In a toy robot, a lever rocks each arm. Its round hub lies in an open half-bearing on the chassis, and this part closes the bearing from the front. Other bearings carry the arm itself.

Datum: the hub's axis, at the pilot hole's place along it.

- The hub is 10.8 to 10.9 mm across here and rocks about 40 degrees each way, 44 times a minute.
- The chassis' half-bearing reaches from the datum 2.7 mm toward the flange, and ends in a flat face on the axis.
- That face has a pilot hole for a 2.6 mm tapping screw, 13.5 mm below the axis.
- Along the axis, a flange turns 3.2 mm to one side. On the other side, a boss on the lever ends 2.1 mm away; it swings 15.5 mm from the axis, in front.
- The lever's rod pushes with up to 13 N.
- 200,000 a year, for left and right shoulders.

The job is to keep a slow, lightly loaded hub from lifting out, so a small ABS moulding with one screw is enough. It is an arch over the front of the hub, with a foot below.

The bore is 11.3 mm, which leaves the hub about 0.2 mm all round: it retains the hub without pinching it. The arch is about 2 mm thick at its crown. The foot is also 2 mm thick, lies on the chassis' flat face and has a 2.8 mm hole 13.5 mm below the axis.

The foot is 5.4 mm wide and stops 0.5 mm short of the flange. The arch narrows to 3.8 mm, so that it passes the lever's boss by 0.2 mm on its way in from the front. Both sides are alike, so one mould serves both shoulders. The part is open toward the chassis and draws straight out of the mould.

The model, in build123d:

```python
"""Shoulder clamp. It keeps the lever's hub in the chassis' cradle; the torso's bearings carry the arm."""

from math import atan2, cos, radians, tan
from build123d import *

DRAFT = 1  # degrees, on the sides of the arch and the foot
CLEAR = 2.8
SEAT = 2
X, Y, Z = Vector(1, 0, 0), Vector(0, 1, 0), Vector(0, 0, 1)
SIDE = Plane.YZ
FRONT = Plane.XZ
CUT = Mode.SUBTRACT


def ring(at, way, *profile):
    """A closed profile of (diameter, height), revolved about the line from at along way."""
    face = Face(Wire.make_polygon([(d / 2, 0, h) for d, h in profile]))
    return Solid.revolve(face, 360, Axis.Z).moved(Plane(at, z_dir=way).location)


def turned(at, way, *profile):
    return ring(at, way, (0, profile[0][1]), *profile, (0, profile[-1][1]))


def peg(at, way, d, length, draft=DRAFT):
    """A round feature that narrows by its draft; a negative draft widens it."""
    return turned(at, way, (d, 0), (d - 2 * length * tan(radians(draft)), length))


def outline(corners, inset=0, height=0):
    """A closed line through corners (u, v) or (u, v, radius), set in by inset."""
    points = [Vector(c[0], c[1], height) for c in corners]
    hand = 1 if sum(a.cross(b).Z for a, b in zip(points, points[1:] + points[:1])) > 0 else -1
    bends = []
    for k, p in enumerate(points):
        come, go = (p - points[k - 1]).normalized(), (points[(k + 1) % len(points)] - p).normalized()
        turn = atan2(come.cross(go).Z, come.dot(go))
        p += Z.cross(come + go) * (hand * inset / (1 + come.dot(go)))
        if len(corners[k]) > 2 and corners[k][2]:
            r = max(corners[k][2] - inset * hand * (1 if turn > 0 else -1), 0.2)
            run = r * tan(abs(turn) / 2)
            bends.append((p - come * run, p + (go - come).normalized() * (r / cos(turn / 2) - r), p + go * run))
        else:
            bends.append((p,))
    edges = []
    for bend, following in zip(bends, bends[1:] + bends[:1]):
        if len(bend) > 1:
            edges.append(Edge.make_three_point_arc(*bend))
        edges.append(Edge.make_line(bend[-1], following[0]))
    return Wire(edges)


def stepped(plane, corners, *levels):
    """A loft of one outline through levels of (height, inset)."""
    return Solid.make_loft([outline(corners, inset, h) for h, inset in levels], ruled=True).moved(plane.location)


def prism(plane, corners, start, end, draft=DRAFT, inset=0):
    """An outline extruded from start to end, narrowing by its draft."""
    return stepped(plane, corners, (start, inset), (end, inset + abs(end - start) * tan(radians(draft))))


def paired(half):
    """An outline from its right half."""
    return half + [(-c[0], *c[1:]) for c in half[::-1] if c[0]]


CRADLE_X, CRADLE_END, CRADLE_D, CRADLE_SCREW_Z = 39.8, 42.5, 11.3, -13.5

arch = [(0, 7.7), (-3.3, 7.55), (-7.7, 3.2), (-7.7, -3.2), (-3.3, -7.55), (-SEAT, -7.6), (-SEAT, CRADLE_SCREW_Z - 3), (0, CRADLE_SCREW_Z - 3.05)]
plan = paired([(CRADLE_END - CRADLE_X, -20), (CRADLE_END - CRADLE_X, -10), (1.9, -8.5), (1.9, 20)])  # the arch is narrow, to pass the lever's screw boss
with BuildPart() as clamp:
    add(prism(SIDE, arch, -4, 4, 0) & prism(FRONT, plan, 0, 8))
    add([peg((-4, 0, 0), X, CRADLE_D, 8, 0), peg((0, 0, CRADLE_SCREW_Z), -Y, CLEAR, SEAT, 0)], mode=CUT)

result = clamp.part
```
